Three of these posts carry the camera holder above the electronics of a 36 g quadcopter, which makes 900 a year. Each stands on a 1 mm plate and is held by an M1 × 4 thread-forming screw from below. A second M1 × 4 screw comes down through the holder's 1.5 mm foot, which is rounded at 2.2 mm radius about the screw.

The receiver's board, bare under the holder, reaches 6.1 mm above the plate, and the holder should pass almost 1 mm over it. If the craft lands upside down, one post may have to take the whole 10 N.

Height comes first: 6.1 mm of receiver plus 0.9 mm of air gives 7 mm. The screws reach 3 mm in from below and 2.5 mm from above, so their tips stay 1.5 mm apart and one 0.8 mm pilot hole can run right through.

Acetal takes the thread-forming screws directly and saves metal inserts. The post is turned and drilled from rod, then faced on its foot. It is 4 mm across, which leaves 1.6 mm of wall round the pilot, and the top 1.8 mm is necked to 3 mm.

The smallest bearing face is the top, between its 0.2 mm chamfers: a ring from 1.2 to 2.6 mm diameter, or 4.2 mm². The full 10 N makes 2.4 MPa there, far below what acetal bears. The chamfers at the hole also start the screws straight.

CAD program (CadQuery, mm):

```python
"""Standoff."""

import cadquery as cq

frame_pilot_d = 0.8
standoff_d = 4
standoff_h = 7
neck_d = 3
neck_h = 1.8
shoulder_h = 0.7
standoff_chamfer = 0.2

r, c = standoff_d / 2, standoff_chamfer
standoff = (
    cq.Workplane("XZ")
    .polyline([
        (0, 0),
        (r - c, 0),
        (r, c),
        (r, standoff_h - neck_h - shoulder_h),
        (neck_d / 2, standoff_h - neck_h),
        (neck_d / 2, standoff_h - c),
        (neck_d / 2 - c, standoff_h),
        (0, standoff_h),
    ])
    .close()
    .revolve(360, (0, 0, 0), (0, 1, 0))
    .faces(">Z")
    .workplane()
    .hole(frame_pilot_d)
    .edges("%CIRCLE")
    .edges(cq.selectors.RadiusNthSelector(0))
    .chamfer(c)
)

result = standoff
```
